Background: a phone clamp has one fixed and one moving jaw. This is the moving one. Distances x are from the clamp's centre, outward; heights from the face on which the phone's back rests.

- Clamp case: 28 mm wide, 12 mm thick, ends at x 30 mm; the shut jaw meets it there.
- Two steel rods, 3 mm thick, 8 mm to each side of the middle and 6 mm below the phone's back, must be held firmly over 7 mm.
- A rubber pad, 18 x 8 x 1.5 mm, goes on the gripping face. Its surface stands at x 30 mm when shut.
- Grip: up to 23 N, in the middle of the pad, about 4.5 mm up.
- The phone goes in from the front and must not slip out forward.
- Needed: 50,000 a year, for indoor use.

With a 1.5 mm pad whose surface stands at x 30 mm, the gripping face has to lie at 31.5 mm. The finger there is 21 mm wide and 4 mm thick at its root: 23 N x 4.5 mm / 56 mm³ = 1.8 MPa, little for PC-ABS.

It rises 17 mm. Above 9 mm the tip leans in by 2.2 mm, 0.7 mm past the pad, and so keeps the phone from slipping out forward. The hollow scooped in the tip does not lead the phone in: it is about 10 mm wide, and a phone's straight edge rides on the full tip to each side of it, where only a 0.7 mm rounding guides it. So the jaw is held open by hand while the phone goes in.

The block below continues the case's section, 28 x 12 mm, and ends in a bow. Two holes of 3.05 mm, 7 mm deep, take the rods, which are glued in with epoxy. A jig keeps them straight and fully in until it sets, and holds the springs, which have to be on the rods by then, back from the glue. A press fit in holes of 2.92 mm stretches the plastic by 0.08 / 2.92 = 2.7% for good, and beyond about 1% PC-ABS may crack with time. A lighter press is no cure: holes of 2.97 mm would stretch it by 1%, but a moulded hole varies by some 0.03 mm either way, so some rods would be loose. Glue stretches nothing, and the pull of 11.5 N on each rod loads the glue with 11.5 N / 66 mm² = 0.2 MPa, where epoxy on PC-ABS holds some 3 MPa. A pocket of the same depth between the holes avoids a thick lump that would sink. One side core forms holes, pocket and the underside of the tip.

The part in OpenSCAD (millimetres):

```openscad
/*
Sliding jaw. Built like the fixed jaw, toward +x, and fitted half a turn round. The phone's back rests at z = 24.
*/

$fn = 96;
eps = 0.01;

CLAMP_W = 28;
CLAMP_Z = 18;
TRAY = 6;
CLAMP_END = 37.5;
CLAMP_SPLIT = -30;
JAW_X = 29.5;
JAW_W = 21;
JAW_H = 17;
PAD = [18, 8, 1.5];
SPAN = [58, 91];  // between the pads, shut and wide open, for phones of 60 to 90
SLIDER_X = SPAN[0] + 2 * PAD[2] - JAW_X;
ROD_D = 3;
ROD_Y = 8;
ROD_GRIP = 7;

// Arc of radius r that rounds the convex corner p between a and b, counterclockwise.
function rounded(a, p, b, r, steps = 24) =
    let (
        u = (a - p) / norm(a - p),
        v = (b - p) / norm(b - p),
        half = acos(u * v) / 2,
        c = p + (u + v) / norm(u + v) * r / sin(half),
        t = p + u * r / tan(half) - c,
        from = atan2(t[1], t[0])
    )
    [for (i = [0:steps])
        let (angle = from + (180 - 2 * half) * i / steps)
        c + r * [cos(angle), sin(angle)]];

// The clamp seen from above, with a square end at start and a bowed one at end.
module outline(start, end) {
    corner_r = 1.5;
    intersection() {
        translate([start, -CLAMP_W])
            square([end - start + 1, 2 * CLAMP_W]);
        offset(r = corner_r) offset(delta = -corner_r)
            intersection() {
                translate([end - 75, 0])
                    circle(r = 75, $fn = 720);
                translate([start - 5, -CLAMP_W / 2])
                    square([end - start + 10, CLAMP_W]);
            }
    }
}

// Half the clamp's thickness, from a square end at start to a bowed one at end.
module clamp_half(start, end, depth) {
    taper = 1;
    r = 0.8;
    steps = 24;
    inset = (depth - r) * tan(taper) + r / cos(taper);  // of the top fillet's centre

    hull() {
        linear_extrude(eps)
            outline(start, end);
        for (i = [0:steps]) {
            angle = taper + (90 - taper) * i / steps;
            translate([0, 0, depth - r + r * sin(angle) - eps])
                linear_extrude(eps)
                    offset(delta = -(inset - r * cos(angle)))
                        outline(start, end);
        }
    }
}

module clamp() {
    translate([0, 0, CLAMP_Z])
        hull()
            for (side = [0, 1])
                mirror([0, 0, side])
                    clamp_half(-CLAMP_SPLIT, SLIDER_X + CLAMP_END - JAW_X, TRAY);
}

// The finger whose inner face lies at x. Its tip leans over the phone's edge and has a hollow in its middle.
module jaw(x) {
    tip_r = 0.7;
    back = [3.8, 10];
    top = [1.5, JAW_H];
    tip = [-2.5, JAW_H];
    bend = [0, 9];

    translate([x, 0, CLAMP_Z + TRAY])
        difference() {
            intersection() {
                rotate([90, 0, 0])
                    linear_extrude(2 * JAW_W, center = true)
                        polygon(concat(
                            [[0, -eps], [4, -eps], [4, 0], back],
                            rounded(back, top, tip, tip_r),
                            rounded(top, tip, bend, tip_r),
                            [bend]
                        ));
                jaw_sides();
            }
            translate([-8, 0, JAW_H + 9])
                sphere(12, $fn = 192);
        }
}

module jaw_sides() {
    low = JAW_W / 2 + tan(4);
    high = JAW_W / 2 - (JAW_H + 1) * tan(4);
    rotate([90, 0, 90])
        linear_extrude(20, center = true)
            polygon([[-low, -1], [low, -1], [high, JAW_H + 1], [-high, JAW_H + 1]]);
}

module pocket() {
    r = 1;
    hull()
        for (y = [-1, 1], z = [-1, 1])
            translate([-eps, y * (8 / 2 - r), z * (7 / 2 - r)])
                rotate([0, 90, 0])
                    cylinder(
                        h = ROD_GRIP + eps,
                        r1 = r + eps * tan(1),
                        r2 = r - ROD_GRIP * tan(1)
                    );
}

module rods() {
    for (y = [-ROD_Y, ROD_Y])
        translate([-eps, y, 0])
            rotate([0, 90, 0])
                cylinder(h = ROD_GRIP + eps, d = ROD_D + 0.05);  // room for the glue
}

difference() {
    union() {
        clamp();
        jaw(SLIDER_X);
    }
    translate([-CLAMP_SPLIT, 0, CLAMP_Z]) {
        pocket();
        rods();
    }
}
```
